A 38 kg hammer carriage slides on an upright 40 mm shaft between two shaft holders. We need a soft end stop at each holder, the same part above and below.

The carriage meets it with a flat collar, 60 mm across outside and 49 mm inside. Above, the holder is 50 mm from the parked collar, and the hoist may overshoot by 27 mm in normal use without touching the stop. Below, 25 mm remain between holder and collar at the lowest working position, again without touching. If the hoist stalls against the upper stop it presses with 2.6 kN.

A lifting eye on the carriage, with its rope thimble, comes within 41.5 mm of the shaft's axis. The shaft must not be drilled here, and the stop must stay put while the machine shakes. Dusty room; 80 a year.

This is a plain rubber ring, cut by water jet from 20 mm natural rubber slab, which needs no mould for 80 pieces. A laser would char rubber this thick and taper the bore.

Thickness is settled by the two gaps. Above, 50 less 27 leaves 23 mm; below there are 25 mm. At 20 mm thick, the ring stays 3 mm clear of an overshooting carriage and 5 mm clear at the bottom.

The bore is 39.4 mm, 0.6 mm under the shaft, so the ring grips by its own stretch and the shaft needs no groove or hole.

The outside is 76 mm. That covers the 60 mm collar with 8 mm to spare all round, and leaves 3.5 mm to the lifting eye's thimble. A stalled hoist presses 2,600 N on the ring between 49 and 60 mm, or 2.8 MPa. How far the rubber gives under that is to be tested.

The model, in CadQuery:

```python
"""Buffer."""

import cadquery as cq

SHAFT_D = 40
BUFFER_D, BUFFER_T, BUFFER_GRIP = 76, 20, 0.6

result = (
    cq.Workplane("XY")
    .circle(BUFFER_D / 2)
    .circle((SHAFT_D - BUFFER_GRIP) / 2)
    .extrude(BUFFER_T)
)
```
